- A round warning beacon, 76 mm across and 70 g, must sit on the top bar of a robot's arch, near the corner where the bar bends down.
- Datum: a point on the bar's axis. The bar is 20 mm tube, straight for 14 mm outward of the datum, then bent down on a 70 mm radius.
- Beacon's base: centre 24 mm outward and 14 mm above the datum, tilted 9° down toward the corner.
- In the base are two M4 threads, 6 mm outward of its centre and 24 to each side. Its lead leaves 8 mm inward and 22 mm to one side.
- A half clamp, 9 mm wide, comes from below the bar with two 2.9 mm tapping screws, 30 mm apart, which reach 8 mm above the axis.
- Loads: a 50 N push from a hand or branch. Sun, dew.
- Made once a year.

The plate is tilted and overhangs the clamp, and the bar falls away beneath it. Milling that from the solid would waste most of a block, so it is printed in PA12 powder in one piece.

A saddle 9 mm wide and 39 long sits on the straight part of the bar. It starts 0.5 mm above the axis, so the screws close on the tube before the clamp halves meet. Pilot holes are 2.3 mm and end 10 mm above the axis, for screws that reach 8.

On it lies a disc 70 mm across and 3 thick, just inside the beacon's edge. The tilt follows the bend, and the disc clears the tube by about 1.5 mm. A 50 N push at its middle would bend a plain disc at the saddle's edge with 50 × 19.5 / 58 mm³ = 17 MPa if only the saddle's 39 mm of width carries it, well under half the nylon's strength.

A push can also come at the beacon's outer edge, 57 mm from the saddle. Downward, a plain disc would come to rest on the bar after bending 1.5 mm, at about 18 MPa. Upward nothing would stop it, and 50 × 57 / 58 mm³ = 49 MPa is all of the nylon's 48. So the disc has two ribs under it, one on each side of the bar: 12 to 16 mm from the bar's axis, 6 deep, and running 30 mm outward from the saddle. With them the stress at the saddle is 50 × 57 / 149 mm³ = 19 MPa, up or down. Beyond their ends 27 mm of lever is left, and the disc alone carries it with 50 × 27 / 58 mm³ = 23 MPa, just under half the nylon's strength. The ribs pass the tube with 2 mm to spare, and lie inside the beacon's screws and lead.

Two 4.5 mm holes take the beacon's screws from below, and a 7 mm hole passes its lead.

The model, in CadQuery:

```python
"""Beacon seat, drawn where it lies on the robot: the brief's datum is at (91, 26, 890), +x is outward and +z is up."""

import cadquery as cq

CLEAR = {3: 3.4, 4: 4.5, 5: 5.5, 6: 6.6}
PILOT = 2.3  # for 2.9 tapping screws
PLATE = 3
ARCH_Y = 26
ARCH_TOP = 890
TUBE_D = 20
CLAMP_X = 91
CLAMP_WIDTH = 9
CLAMP_PITCH = 30
CLAMP_GAP = 0.5
BEACON_X, BEACON_Z, BEACON_TILT, BEACON_SCREWS = 115, 904, 9, [(6, 24), (6, -24)]
DOME_D = 76
BEACON_LEAD = (-8, 22)
RIB_X, RIB_Y, RIB_DEPTH = (-24, 11), (12, 16), 6  # under the disc, from within the saddle to 30 beyond it

BEACON_SEAT = cq.Plane(cq.Location((BEACON_X, ARCH_Y, BEACON_Z), (0, 1, 0), BEACON_TILT))

# Half a clamp, cut off at the beacon's seat
saddle = (
    cq.Workplane("XY", origin=(CLAMP_X, ARCH_Y, ARCH_TOP + CLAMP_GAP))
    .rect(CLAMP_WIDTH, CLAMP_PITCH + 9)
    .extrude(20)
    .edges("|Z")
    .fillet(2)
    .cut(cq.Workplane(BEACON_SEAT).rect(200, 200).extrude(50))
)

disc = cq.Workplane(BEACON_SEAT).circle((DOME_D - 6) / 2).extrude(-PLATE)

# ribs beside the bar, against an upward push at the beacon's outer edge
rib_outlines = (
    cq.Sketch()
    .push([(sum(RIB_X) / 2, side * sum(RIB_Y) / 2) for side in (-1, 1)])
    .rect(RIB_X[1] - RIB_X[0], RIB_Y[1] - RIB_Y[0])
    .reset()
    .vertices()
    .fillet(1)
)
ribs = cq.Workplane(BEACON_SEAT).placeSketch(rib_outlines).extrude(-PLATE - RIB_DEPTH)

beacon_screws = (
    cq.Workplane(BEACON_SEAT).pushPoints(BEACON_SCREWS).circle(CLEAR[4] / 2).extrude(-PLATE)
)
beacon_lead = cq.Workplane(BEACON_SEAT).pushPoints([BEACON_LEAD]).circle(7 / 2).extrude(-PLATE)

tube = (
    cq.Workplane("YZ", origin=(CLAMP_X - 12, ARCH_Y, ARCH_TOP)).circle(TUBE_D / 2).extrude(24)
)
clamp_screws = (
    cq.Workplane("XY", origin=(CLAMP_X, ARCH_Y, ARCH_TOP))
    .pushPoints([(0, -CLAMP_PITCH / 2), (0, CLAMP_PITCH / 2)])
    .circle(PILOT / 2)
    .extrude(10)
)

result = (
    saddle.union(disc)
    .union(ribs)
    .cut(beacon_screws)
    .cut(beacon_lead)
    .cut(tube)
    .cut(clamp_screws)
)
```
